- Two servo bearings sit side by side in an aluminium bar. This part stops them from being pulled out forward.
- Datum: midway between the bearings; x across, y up.
- Rings: 12 mm outside, 7.4 mm open at the face, centred at x ±7.09, flush with the bar's front.
- Servo necks: 5.2 mm thick, rocking between 1° and 2.5° upward. Behind each neck the bearing's ball stands 1 mm out of its ring, 7.4 mm across at the ring's face. The servo's body, 10.8 mm square with R2.4 corners, begins 2.7 mm in front of the rings. The servo at x −7.09 also points 3° outward. The servos are already in place, so the part can only come from above.
- Bar: 33.2 mm wide, top at y 7.2, upper corners R4.5. M1.6 × 8 screws come through its 6 mm from behind, at (±14.69, 2.2) and (0, ±3.8).
- Frame: its top face lies at y −5.7, in front of the bar.
- Pull: up to 230 N on one bearing and 215 N on the other, together.
- Quantity: 1,000 a year.

The pull bends a thin plate between its screws, so I want steel and as much thickness as the gap allows. Of the 2.7 mm in front of the rings I use 2 mm, in 304 sheet, and leave 0.7 mm to the body of a servo that stands square. Tilt and the 3° bring the upper outer corner of the servo at x −7.09 about 0.46 mm nearer, which leaves 0.24 mm there: no room for thicker sheet. The flat outline is cut by laser.

Two slots open downward, so the plate slides down over the servo necks. They are 8.4 mm wide: 0.5 mm free on each side of the ball, which is wider than the neck, and still 1.8 mm of overlap on the ring all round the upper half.

The screws thread into the plate itself, which needs no nuts in the narrow gap. Two of the four stand between the bearings, on the 5.8 mm web, so the span never reaches across both rings. I estimate about 100 MPa at full pull.

The foot stops at y −5.5, 0.2 mm above the frame.

The part in build123d (millimetres):

```python
"""Bar keeper."""

import cmath
import math
from build123d import *

STUD_NECK = 1.6
LOOP_BORE = 2.1
HOOK_Z = 2.45
KEEPER_SLOT = 8.4
FINGERS = {"index": (136.8, 28.95, 2, "medium", 35), "middle": (136.8, 9.65, 0, "long", 52),
           "ring": (136.7, -9.65, -3, "medium", 59), "little": (136.4, -28.95, -6, "short", 63)}
KNUCKLE_RANGE, END_OPEN = 83, 3.3
MIDDLE_JOINT = 32 - 2.5j
CRANK = cmath.rect(7.35, math.radians(140))
FINGER_STUD = 5.7 + 2.5j
ANCHOR = cmath.rect(4.6, math.radians(-102))
END_PIN = cmath.rect(4.7, math.radians(129))
ROWS = {"front": (78.4, 2.5), "rear": (39, 3)}  # X and Z of the bearings
SERVO_LIE = {"index": ("front", 118.5), "middle": ("rear", -90), "ring": ("rear", 90), "little": ("front", -118.5)}  # row, and roll about the rod
MOUNT_HALF = 9.5
MOUNT_R = 7.2
MOUNT_SCREW = 7.6
MOUNT_KEEPER_T, KEEPER_FOOT, KEEPER_SCREW_Z, MIDDLE_SCREW_Z = {"front": 1.5, "rear": 2}, {"front": -4.6, "rear": -5.5}, 2.2, 3.8


def turn(degrees):
    return cmath.rect(1, math.radians(degrees))


def angle(point):
    return math.degrees(cmath.phase(point))


def xy(point):
    return point.real, point.imag


def meet(a, reach_a, b, reach_b, side):
    """Where two links from the pivots a and b join."""
    span = abs(b - a)
    along = (reach_a ** 2 - reach_b ** 2 + span ** 2) / (2 * span)
    return a + (b - a) / span * complex(along, side * math.sqrt(reach_a ** 2 - along ** 2))


COUPLER_L = round(abs(MIDDLE_JOINT + END_PIN * turn(-END_OPEN) - ANCHOR), 2)
COUPLER_STUD = COUPLER_L - 3.9 + 0.6j


def aimed(start, toward, upright=False):
    """The place of a link that points from start to toward, in the XY plane or, upright, in the XZ plane."""
    if upright:
        return Pos(start.real, 0, start.imag) * Rot(0, -angle(toward - start), 0)
    return Pos(*xy(start)) * Rot(0, 0, angle(toward - start))


def hooked(link, start, end):
    """The place of an extension spring between two studs, and the distance between its loops' centres."""
    slack = LOOP_BORE - STUD_NECK
    return link * aimed(start, end) * Pos(slack / 2, 0, HOOK_Z), abs(end - start) - slack


class Finger:
    """The places of one finger's links in the hand."""

    def __init__(self, name, x, y, fan, size, bend):
        self.name, self.size, self.bend = name, size, bend
        self.knuckle = Pos(x, y, 0) * Rot(0, 0, fan)
        self.first = self.knuckle * Rot(0, bend, 0)
        self.end = self.first * Pos(MIDDLE_JOINT.real, 0, MIDDLE_JOINT.imag) * Rot(0, self.curl(bend), 0)
        end_pin = MIDDLE_JOINT + END_PIN * turn(-self.curl(bend))
        self.coupler = self.first * aimed(ANCHOR * turn(bend), end_pin, True)
        link_stud = ANCHOR * turn(bend) + COUPLER_STUD * (end_pin - ANCHOR * turn(bend)) / COUPLER_L
        self.spring, self.spring_l = hooked(self.first * Location(Plane.XZ), FINGER_STUD, link_stud)
        self.row, self.roll = SERVO_LIE[name]
        self.bearing = bearing = complex((ROWS[self.row][0] - x) / math.cos(math.radians(fan)), ROWS[self.row][1])
        pin = CRANK * turn(-bend)
        self.servo = self.knuckle * aimed(bearing, pin, True)
        self.case = self.servo * Rot(self.roll, 0, 0)
        self.ring = Pos(self.servo.position)
        self.eye = self.servo * Pos(abs(pin - bearing), 0, 0)
        self.travel = [abs(CRANK * turn(-a) - bearing) - abs(pin - bearing) for a in (0, KNUCKLE_RANGE)]

    @staticmethod
    def curl(bend):
        return angle(END_PIN / (meet(MIDDLE_JOINT, abs(END_PIN), ANCHOR * turn(bend), COUPLER_L, -1) - MIDDLE_JOINT))


fingers = [Finger(name, *sizes) for name, sizes in FINGERS.items()]
front_row, rear_row = ([f for f in fingers if f.row == row] for row in ROWS)
REAR_HALF = round((rear_row[0].ring.position.Y - rear_row[1].ring.position.Y) / 2, 3)
MOUNT_SEATS = {"front": [0], "rear": [-REAR_HALF, REAR_HALF]}


def belt(wheels):
    """The face inside a belt laid anticlockwise round circles (x, y, r); a negative r is a hollow, 0 a corner."""
    runs, edges = [], []
    for (x0, y0, r0), (x1, y1, r1) in zip(wheels, [*wheels[1:], wheels[0]]):
        a, b = complex(x0, y0), complex(x1, y1)
        slope = (r0 - r1) / abs(b - a)
        out = (b - a) / abs(b - a) * complex(slope, -math.sqrt(1 - slope ** 2))
        runs.append((a + r0 * out, b + r1 * out, out * 1j))
    for (start, end, way), (onward, _, _) in zip(runs, [*runs[1:], runs[0]]):
        edges.append(Edge.make_line(xy(start), xy(end)))
        if abs(onward - end) > 1e-6:
            edges.append(Edge.make_tangent_arc(xy(end), xy(way), xy(onward)))
    return Face(Wire(edges))


def mount_keeper_plan(row):
    half, slot, low = MOUNT_SEATS[row][-1] + MOUNT_HALF, KEEPER_SLOT / 2, KEEPER_FOOT[row]
    slots = [wheel for y in MOUNT_SEATS[row] for wheel in ((y - slot, low, 0), (y, 0, -slot), (y + slot, low, 0))]
    return belt([(-half, low, 0), *slots, (half, low, 0), (half - 4.5, MOUNT_R - 4.5, 4.5), (4.5 - half, MOUNT_R - 4.5, 4.5)])


def mount_screws(row):
    return [side * (MOUNT_SEATS[row][-1] + MOUNT_SCREW) for side in (1, -1)]


def keeper_holes(row):
    """A screw at each end, and two between the bar's bearings."""
    return [(y, KEEPER_SCREW_Z) for y in mount_screws(row)] + ([(0, MIDDLE_SCREW_Z), (0, -MIDDLE_SCREW_Z)] if row == "rear" else [])


row = "rear"
plan = mount_keeper_plan(row)
thickness = MOUNT_KEEPER_T[row]
holes = {1.6: keeper_holes(row)}

with BuildPart() as piece:
    extrude(plan, thickness)
    for d, places in holes.items():
        with Locations(*places):
            Hole(d / 2)

result = piece.part
```
